A two-finger gripper closes when one pinion pulls two toothed bars in opposite directions. Design that bar; two are needed for the one gripper we build a year, and a single design should serve both sides.

Datum: the middle of the finger's carriage, on the rail's centre line. The bar is held on a flat pad by two M3 threads on that line, at 0 and 17 mm outward. The pad ends 22.7 mm outward.

The pinion has module 1.5 and 18 teeth. Its axis also crosses the rail's line, 85 mm inward when open and 23 mm when closed. Its teeth start 0.5 mm above the pad and are 7.5 mm wide.

The opposite carriage has its own pad, 11 mm to each side of the line, which the bar must pass. A wall stands 20.6 mm from the line. A cover lies 8.5 mm above the pad. The pinion pulls with up to 93 N on each bar, or 185 N on one alone when its finger meets a fixed object or its end stop first.

Since the pinion sits on the rail's line, the teeth must run beside it, with their pitch line 13.5 mm off. That gives an L: a tab over the two screws, and a toothed arm that reaches 96 mm inward, past the pinion at its 85 mm position. Turned half round, the same piece serves the other finger.

I cut it from 6.35 mm 6061-T6 plate by laser, drill it, and then cut the teeth. The plate leaves 2.1 mm under the cover for the screws' low heads, and 5.85 mm of tooth in mesh. At 185 N the tooth sees about 185 / (5.85 × 1.5 × 0.4) = 53 MPa, a fifth of the alloy's yield strength.

The tooth tips lie 12 mm from the line, 1 mm clear of the opposite pad. The back lies at 20 mm, so the wall 0.6 mm behind supports the slender arm when the pinion pushes it away. The 18 gaps are cut 0.2 mm wider than nominal, for play in dust.

The part in CadQuery (millimetres):

```python
"""Rack."""

import math
import cadquery as cq


def tan(degrees):
    return math.tan(math.radians(degrees))


CLEAR = {3: 3.4}  # ISO 273
GUIDE_BLOCK = (45.4, 27, 10)  # MGN12H
JAW_OPEN, JAW_TRAVEL = 85, 62
RACK_THICK, RACK_BACK, RACK_END, RACK_TAB = 6.35, 6.5, -96, 6
RACK_SCREWS = (0, 17)
PINION_MODULE, PINION_TEETH, PINION_BACKLASH = 1.5, 18, 0.2
PINION_R = PINION_MODULE * PINION_TEETH / 2


def symmetric(half):
    return half + [(-x, y) for x, y in reversed(half)]


RACK_PITCH = math.pi * PINION_MODULE
RACK_GAPS = [(k + 0.5) * RACK_PITCH - JAW_OPEN for k in range(-2, math.ceil(JAW_TRAVEL / RACK_PITCH) + 2)]


def rack_blank():  # from the rail's centre line
    tips, back, end = PINION_R - PINION_MODULE, PINION_R + RACK_BACK, GUIDE_BLOCK[0] / 2
    return (
        cq.Workplane("XY")
        .polyline([(RACK_END, back), (RACK_END, tips), (-RACK_TAB, tips), (-RACK_TAB, -RACK_TAB), (end, -RACK_TAB), (end, back)])
        .close()
        .extrude(RACK_THICK)
        .edges("|Z")
        .fillet(1)
    )


holes = (
    cq.Workplane("XY")
    .pushPoints([(x, 0) for x in RACK_SCREWS])
    .circle(CLEAR[3] / 2)
    .extrude(RACK_THICK)
)

half = RACK_PITCH / 4 + PINION_BACKLASH / 2
flank = [(half + PINION_MODULE * tan(20), -PINION_MODULE), (half - 1.25 * PINION_MODULE * tan(20), 1.25 * PINION_MODULE)]
gaps = cq.Workplane("XY")
for gap in RACK_GAPS:
    gaps = gaps.polyline([(gap + x, PINION_R + y) for x, y in symmetric(flank)]).close()
gaps = gaps.extrude(RACK_THICK)

result = rack_blank().cut(holes).cut(gaps)
```
